At the tip of the lifting arm the fork carrier turns on an upright pivot. You design the plate that holds the pivot's upper bearing.

Datum: pivot axis and the arm's top face, y toward the tip.
- The arm's side plates have inner faces at x ±105. A bent nose sheet closes the tip: inner face at y 105, inner corner radius 100 mm.
- The bearing is a tapered roller bearing 60 × 100 × 30, flush with the top face.
- A sensor's screws end 47 mm below the top face.
- Behind y −100 the space belongs to valves.
- The fork carrier's upper lug turns 6 mm above the top face. It is 148 mm wide and reaches 130 mm from the axis toward the forks, which swing from one side through the front to the other.

The bearing presses sideways with 48 kN and down with about 34 kN: 17 kN of weight, and as much again from the taper of the bearing pair. A second bearing sits lower in the arm on the same axis, and the two must line up. The arm is lifted from this plate during assembly; with the fork carrier it weighs about 320 kg, and its centre of gravity lies some 80 mm above the plate and behind the pivot. One per truck, 40 a year.

With 47 mm of depth and a 30 mm bearing, a 40 mm plate leaves a 10 mm floor under the outer ring and 7 mm above the sensor's screws. It is flame-cut from S355 and welded into the arm.

The outline fills the space: 210 mm wide, from 100 mm behind the axis to 105 mm in front. Its front corners have a 100.3 mm radius, slightly more than the nose sheet's 100, so the plate seats on the flats and not in the bends.

The seat is bored after welding, in line with the lower one, because welding would pull a finished bore out of place. It is 0.02 mm under 100 mm for a press fit. The bearing's outer ring is only 23 mm wide, so the side load gives 48,000 / (100 × 23) = 21 MPa. The lip left by a 90 mm through-hole carries the 34 kN at about 11 MPa in shear.

Two M8 threads near the rear corners take high-strength lifting eyes. With half the arm on each and the slings at 45°, an eye is pulled with 160 / cos 45° = 226 kg, so each must be rated for 300 kg in any direction.

These two eyes alone don't hold the arm upright: its centre of gravity lies about 80 mm above them, and it would tip over backward. A third sling, from a plate clamp on the top edge of the arm's tall back wall, must hold it before it leaves the ground. Lift with the fork carrier facing forward, and take the eyes out before it turns: at either side its lug covers half of a thread.

CAD program (FreeCAD, mm):

```python
"""Upper deck. Its underside is on z = 0 and its top face on z = 40; the pivot axis stands at x = 0, y = 3300."""

import FreeCAD as App
import Part
from FreeCAD import Vector

PRESS = 0.02
ARM_X = 105
ARM_BAY_END = 3200
PIVOT_Y = 3300
ARM_DECK_T = 40
NOSE_R = 100
UPPER_BEARING = (60, 100, 30)


def bearing_seat(mouth, d, depth):
    bore = Part.makeCylinder(d / 2, depth, mouth - Vector(0, 0, depth))
    lead_in = Part.makeCone(d / 2, d / 2 + 1, 1, mouth - Vector(0, 0, 1))
    return bore.fuse(lead_in)


UPPER_DECK_PINS = ((-80, 3225), (80, 3225))


def deck_outline(rear):
    block = Part.makeBox(2 * ARM_X, PIVOT_Y + ARM_X - rear, ARM_DECK_T, Vector(-ARM_X, rear, 0))
    nose = [e for e in block.Edges if e.BoundBox.ZLength > ARM_DECK_T / 2 and e.CenterOfMass.y > PIVOT_Y]
    return block.makeFillet(NOSE_R + 0.3, nose)


_, seat, width = UPPER_BEARING
deck = deck_outline(ARM_BAY_END)
deck = deck.cut(Part.makeCylinder((seat - 10) / 2, ARM_DECK_T, Vector(0, PIVOT_Y, 0)))
for x, y in UPPER_DECK_PINS:
    deck = deck.cut(Part.makeCylinder(8 / 2, ARM_DECK_T, Vector(x, y, 0)))  # M8 for lifting eyes rated 300 kg; a third sling on the arm's back wall keeps it upright
deck = deck.cut(bearing_seat(Vector(0, PIVOT_Y, ARM_DECK_T), seat - PRESS, width))

result = deck
Part.show(result)
```
